Behind the glass door of a vacuum oven hangs a dial thermometer. Your part holds it from the chamber's flat stainless roof. Users pull the thermometer out forward and push in one with another range, by hand and without tools.

The thermometer weighs 36 g. Its stem is 4 mm in diameter and 125 mm long, tapers to a point over its last 5 mm, and must lie level, 34 mm below the roof, pointing straight back. The dial is 44 mm in diameter, and its back should rest 20 mm behind the door's sealing plane. From the front, nothing may show beside or below the dial.

The chamber reaches 200 °C, under vacuum or nitrogen, and is wiped with alcohol. The grip has to survive years of heating and swapping. Plan for 800 a year.

To hold the stem level, the clip grips it at two places. It is a U of 14 mm strip: the back lies on the roof, where it is welded, and two legs hang down 36 mm apart over their outer faces. The dial rests against the front leg and hides both below its rim.

Each leg has a 3.8 mm hole for the 4 mm stem, and a slit that parts it into two jaws. The stem touches the smaller hole only at the jaws' corners, beside the 2 mm slit, so each jaw must give by √(2² − 1.9² + 1²) − 1 = 0.18 mm. A window above the hole leaves each jaw on an arm only 2 mm wide, which bends over 28 mm. The force is 3 × 190,000 × 0.667 / 28³ × 0.18 = 3.1 N, at about 3.1 × 28 / 0.667 = 130 MPa. That holds 36 g easily. Without the window the jaws would press about 100 times as hard.

Swapping sets these sizes. The jaws' four corners squeeze the stem with 10.5 N in all. At a friction of 0.3, its tapered tip needs 10.5 × tan(22° + 17°) = 8.5 N to part them. In strip of 0.6 mm, with an 8 mm window and a 3.6 mm hole, it would need 28 N. That push would bend the leg backward on two arms of 3 × 0.6 mm, at 28 × 28 / 0.36 = 2,200 MPa, about twice what hard 301 bears. In strip of 1 mm, with a 10 mm window, the two arms of 2 × 1 mm bear 8.5 × 28 / 0.667 = 360 MPa from the push and 130 MPa from the grip.

Spring steel 301 of 1 mm stays elastic at those stresses and needs no coating in the chamber. It is laser cut, and bent over a block in a small press; 800 a year wouldn't pay for a multi-slide's tools.

CAD program (OpenSCAD, mm):

```openscad
// Thermometer clip. A U under the chamber's roof; each leg is slit into two jaws that spring onto the stem
// z = 0 is the roof; y = 0 is the front leg's outer face, 20 behind the door's sealing plane, and y points back

$fn = 96;

AXIS_Z = 343;  // height of the chamber's middle
CHAMBER = 254;
THERMOMETER_Z = 436;
THERMOMETER_STEM = 4;
CLIP_T = 1;
CLIP_W = 14;
CLIP_SPAN = 36;
CLIP_BEND_R = 2.5;
CLIP_DROP = AXIS_Z + CHAMBER / 2 - THERMOMETER_Z;
CLIP_R = 4;
CLIP_SLIT = 2;
CLIP_GRIP = 0.2;  // a tighter hole makes the stem's tip bend the legs backward
CLIP_WINDOW_W = 10;
CLIP_WINDOW_Z = [5 - CLIP_DROP, -6];

low = -CLIP_DROP - CLIP_W / 2;
eps = 0.01;

// A rectangle between two corners, rounded by r.
module rounded_rect(from, to, r) {
    offset(r = r) offset(delta = -r)
        translate(from) square(to - from);
}

// Outer face of the bent strip, closed well below the ends of the legs.
module loop() {
    rounded_rect([0, low - 2 * CLIP_BEND_R], [CLIP_SPAN, 0], CLIP_BEND_R + CLIP_T);
}

// The strip seen from the side, with y across and z up.
module section() {
    difference() {
        loop();
        offset(r = -CLIP_T) loop();
    }
}

// A leg seen from the front, with x across and z up; it runs on above the roof.
module leg() {
    difference() {
        rounded_rect([-CLIP_W / 2, low], [CLIP_W / 2, CLIP_R + 1], CLIP_R);

        // grip on the stem
        translate([0, -CLIP_DROP]) circle(d = THERMOMETER_STEM - CLIP_GRIP);

        // slit between the jaws
        translate([-CLIP_SLIT / 2, low - eps])
            square([CLIP_SLIT, -CLIP_DROP / 2 - low + eps]);

        // window
        rounded_rect([-CLIP_WINDOW_W / 2, CLIP_WINDOW_Z[0]],
                     [CLIP_WINDOW_W / 2, CLIP_WINDOW_Z[1]], CLIP_R / 2);
    }
}

intersection() {
    rotate([90, 0, 90])
        linear_extrude(CLIP_W + 2, center = true) section();
    translate([0, CLIP_SPAN + 1, 0]) rotate([90, 0, 0])
        linear_extrude(CLIP_SPAN + 2) leg();
}
```
